Each end of the robot is closed by a moulded plastic panel, and each panel hangs on two posts. I need that post, 1,200 a year.

It stands on the steel floor plate; take the middle of its foot as datum. For each post the panel has two round bosses, 9 mm across, whose flat ends meet the post's outer face 48.65 and 94.65 mm above the floor plate. Each takes a 4.2 × 16 mm thread-forming screw, driven from behind the post.

The panel must be shifted by about half a millimetre in any direction, to even out its gap to the cover around it. Someone may push the panel inward with 400 N, which the two posts share. Take that at the upper screw. The place is dry and dusty.

A push of 200 N at the upper screw gives 200 × 94.65 = 18.9 N·m at the foot. A flat strip 22 mm wide and 6.35 mm thick takes it at 128 MPa, well inside S355's 355 MPa. So the post needs no fold or gusset: it is laser cut from plate, drilled and welded upright.

The strip is wider than the 9 mm bosses, so they still sit fully on it after the panel has been shifted. The two holes are 5.5 mm for 4.2 mm screws, which gives 0.65 mm of adjustment each way, and the 8 mm screw heads still cover them.

Through 6.35 mm of steel, a 16 mm screw keeps 9.6 mm of thread in the plastic. The post ends 10 mm above the upper hole, with 6 mm radii on its top corners.

The part in FreeCAD (millimetres):

```python
"""Panel post, drawn lying down: y is the height over the ground, and the foot is at y = 31.35. The wide holes let the panel be set to the cover's window."""

import FreeCAD as App
import Part
from FreeCAD import Vector

RIB_T = 6.35
FLOOR_Z = 25
PANEL_POST = (22, 136)
PANEL_POST_HOLE = 5.5
PANEL_SCREW_ZS = (80, 126)
FLOOR_TOP = FLOOR_Z + RIB_T

wide, top = PANEL_POST
part = Part.makeBox(wide, top - FLOOR_TOP, RIB_T, Vector(-wide / 2, FLOOR_TOP, 0))
corners = [
    e for e in part.Edges
    if abs(e.CenterOfMass.y - top) < 1e-3 and abs(e.CenterOfMass.z - RIB_T / 2) < 1e-3
]
part = part.makeFillet(6, corners)
holes = [Part.makeCylinder(PANEL_POST_HOLE / 2, RIB_T + 2, Vector(0, z, -1)) for z in PANEL_SCREW_ZS]
part = part.cut(holes)

result = part
Part.show(result)
```
